On a hand brace, a boom holds the fingers up from springs. This piece links the boom's hinge to a fixed leg and slides on the leg to set the height.

Distances run from the hinge axis, down the piece:
- Hinge: a 6.45 mm pin. The boom's fork leaves a 9.8 mm gap, shared with two 0.25 mm shims. Either side of the gap the boom's knuckles sweep a 5.6 mm radius.
- Leg: a flat face 24 mm wide. At the lowest setting its flat ends 97 mm down.
- Clamping: two M4 screws at 54 and 70 mm, which also hold a strut bracket on the front.
- Loads: 24 N across the face at the hinge in normal use. In a knock, 24 N sideways on the boom, 125.5 mm from the axis, after which it must still work.
- 3,000 a year; press tools can't be paid for.

I want bar and hinge barrel in one piece, without a weld. A 3 mm strip of 5052-H32 does it: laser-cut, with a 9 mm tongue curled through 290° into a knuckle. The blank lies along the rolling direction, so the curl runs across it. The knuckle is curled to 6.1 mm and reamed to 6.5, which leaves stock after springback.

The body is 24 mm wide, like the leg. Bending peaks at the upper screw hole: 24 N × 54 mm = 1.3 N m over 29.6 mm³, or 44 MPa. The shoulders stop 8 mm below the axis, clear of the boom's knuckles. The lower end is at 94 mm, so it still lies on the leg's flat at the lowest setting.

The tongue is the weak place. A 24 N knock twists it with about 3.1 N m; its skin yields from 19 N, the whole section only near 31 N. With the shims in, the fork's gap leaves only 0.3 mm of play, so the tongue can't be much wider. The piece is anodised.

CAD program (build123d, mm):

```python
"""Upright."""

from math import cos, radians, sin
from build123d import *

BAR_W = 24
UPRIGHT_T = 3
M4_CLEAR = 4.3
UPRIGHT_L = 94
TONGUE_W = 9
CURL = 290
CURL_R, KNUCKLE_ID = 3.05, 6.5  # curled 0.4 small, so that stock is left for the reamer after springback
SHOULDER = 8
UPRIGHT_CLEVIS = 62
CLEVIS_PITCH = 16


def way(angle):
    return Vector(cos(radians(angle)), sin(radians(angle)))


def strip(start, heading, runs, thick):
    """The side view of a bent strip."""
    at, edges = Vector(start), []
    across = lambda point, angle: [point + way(angle + 90) * side * thick / 2 for side in (1, -1)]
    edges.append(Edge.make_line(*across(at, heading)))
    for length, angle, radius in runs:
        if length:
            end = at + way(heading) * length
            edges += map(Edge.make_line, across(at, heading), across(end, heading))
            at = end
        if angle:
            inward = radius if angle > 0 else -radius
            centre = at + way(heading + 90) * inward
            stations = [across(centre - way(a + 90) * inward, a) for a in (heading, heading + angle / 2, heading + angle)]
            edges += map(Edge.make_three_point_arc, *stations)
            heading += angle
            at = centre - way(heading + 90) * inward
    return Face(Wire.combine([*edges, Edge.make_line(*across(at, heading))])[0])


def knuckle(y, width, thick):
    """A curl round the y axis, from a bar that lies below it and runs toward -x."""
    curl = strip((0, -CURL_R - thick / 2), 0, [(0, CURL, CURL_R + thick / 2)], thick)
    return Solid.extrude(Pos(0, y - width / 2, 0) * (Plane.XZ * curl), (0, width, 0))


def upright_outline(tongue=0):
    with BuildSketch() as outline:
        with Locations((-SHOULDER, 0)):
            Rectangle(UPRIGHT_L - SHOULDER, BAR_W, align=(Align.MAX, Align.CENTER))
        fillet(outline.vertices().group_by(Axis.X)[0], 6)
        fillet(outline.vertices().group_by(Axis.X)[-1], 4)
        with Locations((-SHOULDER, 0)):
            Rectangle(SHOULDER + tongue, TONGUE_W, align=(Align.MIN, Align.CENTER))
        fillet([v for v in outline.vertices() if abs(v.X + SHOULDER) < 0.01 and abs(v.Y) < TONGUE_W / 2 + 0.01], 2)
        with Locations((-UPRIGHT_CLEVIS, 0)), GridLocations(CLEVIS_PITCH, 0, 2, 1):
            Circle(M4_CLEAR / 2, mode=Mode.SUBTRACT)
    return outline.sketch


with BuildPart() as upright:
    extrude(Pos(0, 0, -CURL_R) * upright_outline(), UPRIGHT_T, dir=(0, 0, -1))
    add(knuckle(0, TONGUE_W, UPRIGHT_T))
    with Locations(Plane.XZ):
        Hole(KNUCKLE_ID / 2)  # reamed

result = upright.part
```
